Liquid silicone waits in a vented tank under a loose lid. Dust must not get in between the lid and the tank's rim.

- The rim is a flat steel ring, 550 mm inside and 590 mm outside.
- The lid rests on the seal by its own weight, about 5.5 kg. Its underside is flat out to a diameter of 586 mm and then curves down.
- There is no pressure in the tank; a breather lets air in.
- Operators lift the lid at every filling, so the seal must stay on the rim.
- Sulphur, tin and amines spoil the liquid's cure.
- 80 a year, at room temperature.

Dust is all this ring has to stop. The lid presses with only 54 N over some 25,000 mm², about 0.002 N/mm², so a soft flat ring suits it and a pressure seal would not.

The material is silicone sheet, 2 mm thick. It is of the same family as the liquid and brings in no sulphur, as many vulcanised rubbers would.

The ring is 582 mm outside and 554 mm inside. Outside, it stays within the lid's flat area and 4 mm inside the rim's edge; inside, it stays 2 mm from the rim's inner edge. It is glued to the rim, so it doesn't lift with the lid. The glue must be a platinum-cured silicone, free of tin and amines: many common silicone glues contain tin, and many epoxies amines.

At 80 a year a cutting die isn't worth making. The ring is laser-cut.

CAD program (CadQuery, mm):

```python
"""Lid gasket."""

import cadquery as cq

TANK_D = 550
RIM_D = 590
GASKET_T = 2

result = (
    cq.Workplane("XY")
    .circle((RIM_D - 8) / 2)
    .circle((TANK_D + 4) / 2)
    .extrude(GASKET_T)
)
```
